Design the right-hand support of a battery hold-down, which also guides the rear block of the pack as it is lowered. Positions are in mm, x from the centre plane, y from the pack's face, z from the table: the block's side is at x 32.5 and may be slightly over size, the hold-down seats at z 102.9 with M4 screws at x 41.8, y 218.1 and 286.1, the floor at z 6 offers joints at x 41.8, y 224.1 and 287.1, and a partition offers two at y 202.1, x 41.8, z 23 and 83; the partition's own foot covers the floor from x 35 outwards, back to y 213.9. At 3 g in transport the front seat is pulled up with 144 N and the rear one pressed down with 51 N; air must reach the block's side, leads pass nearby, and 3,000 are made a year for indoor use.

The pull of 144 N has to run from a seat at z 102.9 down to the floor, right beside the block. A flanged wall of 1.2 mm galvanised sheet does this, laser cut and bent three times.

The wall's face stands at x 33.3, 0.8 mm from the block, so it guides without gripping. All three flanges turn away from the block and are 16 mm wide. The top one holds two M4 clinch nuts, the foot takes two rivets, and the front one is riveted to the partition, which steadies the wall sideways. The foot starts at y 215.1, 1.2 mm behind the partition's own.

The front flange ends at z 91, well below the seat. The notch between the flanges therefore doesn't lie at the front screw, where the pull is greatest. The notches are rounded to R2 and the free corners to R3, as leads and hands meet them.

A window of 54 x 52 mm with R8 corners lets air reach the block and leaves sheet all round it.

The part in CadQuery (millimetres):

```python
"""Right cheek. Flanged wall that guides the rear block, braces the partition and seats the hold-down; air passes its window."""

import cadquery as cq

HEIGHT = 216
BEZEL_H = 213
SHEET = 1.0
BRACKET_T = 1.2
BEND_R = 1.0
CORNER_R = 3  # free corners that hands and leads meet
NOTCH_R = 2  # inside corners that carry load
CLINCH_HOLE = {3: 4.2, 4: 5.4}
RIVET_HOLE = 3.3
CASE_INSET = 2  # the cover lies this far inside the bezel's rim
BASE_Z = HEIGHT - BEZEL_H + CASE_INSET
FLOOR_Z = BASE_Z + SHEET
BLOCK_L, BLOCK_W, BLOCK_H = 151, 65, 94
GAP = 3.4
FILM = 0.5
BAY_Y = 44  # face of the front stop
BAY_PLAY = 0.8
PAIR_Y = BAY_Y + FILM
PARTITION_Y = PAIR_Y + BLOCK_L + GAP
PARTITION_BACK = PARTITION_Y + BRACKET_T
GUIDE_X = BLOCK_W / 2 + BAY_PLAY  # faces beside the rear block
CUP_H = 2
CUP_ZS = (23, 83)
HOLE_IN = 8.5  # from the outer face of partition or cheek to the holes in its flanges
CHANNEL_Z = FLOOR_Z + BLOCK_H + GAP + FILM
SEAT_H = 1
SEAT_Z = CHANNEL_Z - SEAT_H
CHEEK_L, CHEEK_FOOT_L, CHEEK_FLANGE, CHEEK_RELIEF = 93, 80, 16, 4.5
CHEEK_X, CHEEK_Y = GUIDE_X + HOLE_IN, PARTITION_BACK + CUP_H  # line of its screws and rivets, and its front face
CHEEK_SCREW_YS, CHEEK_RIVET_YS = (16, 84), (22, 85)  # from its front face
CHEEK_FRONT_ZS = (16, 91)  # the front flange ends well under the seat, so that no notch lies at the screw
CHEEK_MIDDLE = (CHEEK_Y + CHEEK_L / 2, (FLOOR_Z + SEAT_Z) / 2)
CHEEK_WINDOW = (54, 52, 8)  # long, high, corner


def block(corner, size):
    """A block that extends from its low corner."""
    return cq.Workplane("XY", origin=corner).box(*size, centered=False)


low = FLOOR_Z + CHEEK_RELIEF
wall_y = CHEEK_Y + CHEEK_RELIEF
foot_y = CHEEK_Y + CHEEK_L - CHEEK_FOOT_L
wall_l = CHEEK_L - CHEEK_RELIEF
wall_h = SEAT_Z - FLOOR_Z
front_h = CHEEK_FRONT_ZS[1] - CHEEK_FRONT_ZS[0]

# wall with seat and foot
inside = (
    block((GUIDE_X + BRACKET_T, wall_y, FLOOR_Z + BRACKET_T), (CHEEK_FLANGE, wall_l, wall_h - 2 * BRACKET_T))
    .edges("|Y and <X")
    .fillet(BEND_R)
)
cheek = (
    block((GUIDE_X, wall_y, FLOOR_Z), (CHEEK_FLANGE, wall_l, wall_h))
    .edges("|Y and <X")
    .fillet(BEND_R + BRACKET_T)
    .cut(inside)
    .cut(block((GUIDE_X, CHEEK_Y, FLOOR_Z), (CHEEK_FLANGE, foot_y - CHEEK_Y, CHEEK_RELIEF)))
)

# front flange
inside = (
    block(
        (GUIDE_X + BRACKET_T, CHEEK_Y + BRACKET_T, CHEEK_FRONT_ZS[0]),
        (CHEEK_FLANGE, CHEEK_RELIEF, front_h),
    )
    .edges("|Z and <X and <Y")
    .fillet(BEND_R)
)
front = (
    block((GUIDE_X, CHEEK_Y, CHEEK_FRONT_ZS[0]), (CHEEK_FLANGE, CHEEK_RELIEF, front_h))
    .edges("|Z and <X and <Y")
    .fillet(BEND_R + BRACKET_T)
    .cut(inside)
)
cheek = cheek.union(front)

# free corners of the flanges, then the corners of the wall
cheek = cheek.edges(">X").filter(lambda e: e.Length() < 2 * BRACKET_T).fillet(CORNER_R)
for y, z, r in [
    (wall_y, low, CORNER_R),
    (foot_y, low, NOTCH_R),
    (wall_y, CHEEK_FRONT_ZS[0], NOTCH_R),
    (wall_y, CHEEK_FRONT_ZS[1], NOTCH_R),
]:
    corner = cq.selectors.NearestToPointSelector((GUIDE_X + BRACKET_T / 2, y, z))
    cheek = cheek.edges("|X").edges(corner).fillet(r)

window = (
    cq.Workplane("YZ", origin=(GUIDE_X, *CHEEK_MIDDLE))
    .rect(*CHEEK_WINDOW[:2])
    .extrude(BRACKET_T)
    .edges("|X")
    .fillet(CHEEK_WINDOW[2])
)
clinch_holes = (
    cq.Workplane("XY", origin=(CHEEK_X, CHEEK_Y, SEAT_Z - BRACKET_T))
    .pushPoints([(0, y) for y in CHEEK_SCREW_YS])
    .circle(CLINCH_HOLE[4] / 2)
    .extrude(BRACKET_T)
)
foot_holes = (
    cq.Workplane("XY", origin=(CHEEK_X, CHEEK_Y, FLOOR_Z))
    .pushPoints([(0, y) for y in CHEEK_RIVET_YS])
    .circle(RIVET_HOLE / 2)
    .extrude(BRACKET_T)
)
cup_holes = (
    cq.Workplane("XZ", origin=(CHEEK_X, CHEEK_Y, 0))
    .pushPoints([(0, z) for z in CUP_ZS])
    .circle(RIVET_HOLE / 2)
    .extrude(-BRACKET_T)
)

result = cheek.cut(window).cut(clinch_holes).cut(foot_holes).cut(cup_holes)
```
